Under the fuselage of a crop-spraying helicopter, two parallel members carry the plate with both chemical tanks. This is one of them. Positions are along it from the mast's axis, forward positive.

- It rests in two blocks with 22.1 mm bores, each 44 mm long, centred at −200 and +232 mm. A 4 mm screw enters each joint from the side, level with the axis.
- The tank plate lies on top and is bolted down at −50 and +50 mm by M5 bolts that pass right through.
- Design load: 540 N downwards, shared by the two bolts, which covers a hard landing with one tank full and the other empty.
- It should weigh little, and it gets wet with spray.
- Yearly need: 200.

The blocks ask for a round member of 22 mm, and 6061 tube is sold in that size. I take a 2 mm wall, saw it to 496 mm so that it passes through both blocks, drill it in a jig and anodise it. It weighs about 0.17 kg; solid bar would weigh three times that.

Bending decides the wall. With 270 N at each bolt the moment peaks at the front one, at about 45 N m. That is also where a 5.5 mm hole goes through top and bottom, the most strained places. What is left there has a section modulus of about 380 mm³, so the stress is 120 MPa, against a yield of some 276. The margin covers the stress raised at the hole's edge.

The side holes for the locating screws are 4.5 mm and lie at −200 and +232 mm, inside the blocks and on the neutral axis for this load.

The part in build123d (millimetres):

```python
"""Rail."""

from build123d import *

CLEAR = {3: 3.4, 4: 4.5, 5: 5.5, 6: 6.6, 8: 9}  # clearance holes
LEG_X = (-200, 232)
RAIL_D = 22
RAIL_Y = 88
RAIL_X = (-240, 256)
TANK_PLATE_HOLES = [(x, y) for x in (-50, 50) for y in (-RAIL_Y, RAIL_Y)]
UP = (Align.CENTER, Align.CENTER, Align.MIN)
DOWN = (Align.CENTER, Align.CENTER, Align.MAX)
X, Y, Z = Vector(1, 0, 0), Vector(0, 1, 0), Vector(0, 0, 1)


def at(point, way=Z, x=None):
    """The place at point whose z axis is way."""
    return Plane(Vector(point), x_dir=x, z_dir=way).location


def boss(places, d, high, mode=Mode.ADD):
    with Locations(*places):
        Cylinder(d / 2, high, align=UP, mode=mode)


def drill(places, d, depth, lead=0):
    """Holes that go down from their places, with a lead-in at the mouth."""
    with Locations(*places):
        Cylinder(d / 2, depth, align=DOWN, mode=Mode.SUBTRACT)
        if lead:
            Cone(d / 2, d / 2 + lead, lead, align=DOWN, mode=Mode.SUBTRACT)


with BuildPart() as rail:
    boss([at((RAIL_X[0], 0, 0), X)], RAIL_D, RAIL_X[1] - RAIL_X[0])
    drill([at((RAIL_X[1], 0, 0), X)], RAIL_D - 4, RAIL_X[1] - RAIL_X[0])
    drill([(x, 0, RAIL_D) for x, y in TANK_PLATE_HOLES if y > 0], CLEAR[5], 2 * RAIL_D)
    drill([at((x, RAIL_D, 0), Y) for x in LEG_X], CLEAR[4], 2 * RAIL_D)

result = rail.part
```
